The fixed half of a hand-driven vertical focus slide for a camera head. Measures in mm: y up from the lower end, z out from the mounting plate, x from the middle.

- Mounting plate: M5 screws from behind at x ±30, y 20 and 99; 4 mm dowels at (−30, 32) and (30, 87).
- Carriage: 94 long, 25 of travel. Its 60° dovetail slot, with a gib on one side, runs on flanks 38.8 apart at z 10 and 46.8 at z 17.
- Drive: a screw on x 0, z 12, with a nut 22 wide that reaches from z 5.5 to 18.5.
- Upper end: a bearing block on two M4, x ±30, z 5.
- Lower end: a stop plate on two M3, x ±16.5, z 13.
- The head weighs up to 3 kg. The ways must stay free of play for years, dry and indoors.

Yearly need: 20.

Travel and carriage fix the length: 94 + 25 = 119 mm. The width of 76 mm leaves a flange 10 mm thick and 18.6 mm wide on each side of the dovetail for the M5 screws and dowels.

I mill it from 303 stainless. It cuts cleanly and resists rust without a plated or painted layer, so the ways keep the size they are cut to. They are only passivated.

The dovetail rises to 18 mm. A channel 24 mm wide runs down its middle to z 4 and gives the nut 1 mm on each side and 1.5 mm beneath. The drive thus pulls between the two flanks and causes no sideways twist. At its root each half of the dovetail is still 7.4 mm thick.

Flanks, flange and channel are cut in one set-up, because they must be parallel. The dowel holes are 0.03 mm over size, for pins pressed into the mounting plate.

The part in CadQuery (millimetres):

```python
"""Slide base."""

import math
import cadquery as cq

PITCH = {2: 0.4, 2.5: 0.45, 3: 0.5, 4: 0.7, 5: 0.8, 6: 1, 8: 1.25, 10: 1.5, 12: 1.75, 16: 2}
PLATE_DOWEL = 4
SLIP = 0.03
SLIDE_W = 76
SLIDE_L = 119
SLIDE_FLANGE = 10
DOVETAIL_W, DOVETAIL_TOP, DOVETAIL_ANGLE = 48, 18, 60  # two plungers of 25 N on the gib keep the ways free of play
SLIDE_SCREWS = [(x, y) for x in (-30, 30) for y in (20, 99)]
SLIDE_DOWELS = [(-30, 32), (30, 87)]
END_BLOCK_SCREWS = [(-30, 5), (30, 5)]
STOP_PLATE_SCREWS = [(-16.5, 13), (16.5, 13)]


def tapped(places, m, depth):
    """A blind thread, drilled three pitches deeper."""
    return places.cboreHole(m - PITCH[m], m, depth, depth + 3 * PITCH[m])


def flank(z):
    """Half the dovetail's width at height z."""
    return DOVETAIL_W / 2 - (DOVETAIL_TOP - z) / math.tan(math.radians(DOVETAIL_ANGLE))


def make_slide_base():
    half = [(SLIDE_W / 2, 0), (SLIDE_W / 2, SLIDE_FLANGE), (flank(SLIDE_FLANGE), SLIDE_FLANGE), (flank(DOVETAIL_TOP - 1), DOVETAIL_TOP - 1),
            (flank(DOVETAIL_TOP - 1), DOVETAIL_TOP), (12, DOVETAIL_TOP), (12, 4)]
    piece = (
        cq.Workplane("XZ")
        .polyline(half + [(-x, z) for x, z in reversed(half)])
        .close()
        .extrude(-SLIDE_L)
        .copyWorkplane(cq.Workplane("XY"))
        .pushPoints(SLIDE_SCREWS)
        .circle(5 / 2)
        .cutBlind(SLIDE_FLANGE)
        .copyWorkplane(cq.Workplane("XY"))
        .pushPoints(SLIDE_DOWELS)
        .circle((PLATE_DOWEL + SLIP) / 2)
        .cutBlind(SLIDE_FLANGE)
    )
    piece = tapped(piece.faces(">Y").workplane(origin=(0, SLIDE_L, 0)).pushPoints(END_BLOCK_SCREWS), 4, 8)
    piece = tapped(piece.faces("<Y").workplane(origin=(0, 0, 0)).pushPoints(STOP_PLATE_SCREWS), 3, 6)
    return piece


result = make_slide_base()
```
